- Job: stiffen, in plan, each corner where a walker's cross tube meets a side tube.
- Datum: the crossing of the two tube axes. Both tubes are Ø32 stainless and stand square to each other.
- The part lies on top of the cross tube, 16 mm above its axis, in a plane that tilts 8.6° to follow the side tube.
- The side tube is arched. In that plane its flank lies 9.1 mm from its axis at 107 mm behind the datum. At 8 mm ahead and at 222 mm behind, its crown lies 0.4 mm below the plane, and an edge 4.5 mm from its axis stands about 1 mm above the tube.
- A Ø18 stay meets the side tube about 250 mm behind the datum; stay clear of it.
- Load: up to 160 N m of racking per corner, shared with the joint between the tubes.
- Indoors, wiped with disinfectant. Keep it light.
- 200 a year, left and right together.

The corner needs stiffness in its own plane, so a flat triangle is enough. I laser-cut it from 2 mm stainless 304, which welds to the tubes, and tumble the edges. Turned over, the same piece fits the other side.

The edge along the side tube is an arc through the three given points, so it meets the arched tube without a wide gap: it touches around its middle and stands about 1 mm above the tube at its ends, which the filler bridges. It ends at 222 mm, short of the stay. Nine half-round notches along it take short welds. Five Ø5 holes over the cross tube's axis take plug welds.

Three holes of Ø72, Ø41 and Ø22 follow the taper and remove weight. The narrowest strip left, at the smallest hole, is 3.3 mm. If the outer strip carried all 160 N m at its 113 mm lever, it would pull 1.4 kN, or about 215 MPa. The plate therefore relies on the tube joint taking its share.

The model, in CadQuery:

```python
"""Gusset, as it lies on the left side. x runs to the rear from the datum and y inward along the cross tube; z = 0 is the underside, 16 mm above the cross tube's axis."""

import cadquery as cq

SHEET = 2
GUSSET_EDGE = ((-8, 4.5), (107, 9.1), (222, 4.5))  # follows the flank of the side tube
GUSSET_CORNERS = ((222, 15), (-8, 130))
GUSSET_HOLES = ((52, 52, 72), (122, 37, 41), (166, 27, 22))
TACK_D, PLUG_WELDS, TACKS = 5, range(30, 111, 20), range(8, 209, 25)  # holes over the cross tube and notches along the side tube, for the welds


def plate(shape, thickness, holes=()):
    """A flat piece with round holes (x, y, diameter)."""
    part = shape.extrude(thickness)
    for x, y, d in holes:
        part = part.cut(cq.Workplane("XY").moveTo(x, y).circle(d / 2).extrude(thickness))
    return part


edge = cq.Edge.makeThreePointArc(*[cq.Vector(x, y, 0) for x, y in GUSSET_EDGE])
notches = [edge.positionAt((x - GUSSET_EDGE[0][0]) / edge.Length()) for x in TACKS]

shape = (
    cq.Workplane("XY")
    .moveTo(*GUSSET_EDGE[0])
    .threePointArc(*GUSSET_EDGE[1:])
    .lineTo(*GUSSET_CORNERS[0])
    .lineTo(*GUSSET_CORNERS[1])
    .close()
)

result = plate(
    shape,
    SHEET,
    [*GUSSET_HOLES, *[(0, y, TACK_D) for y in PLUG_WELDS], *[(p.x, p.y, TACK_D) for p in notches]],
)
```
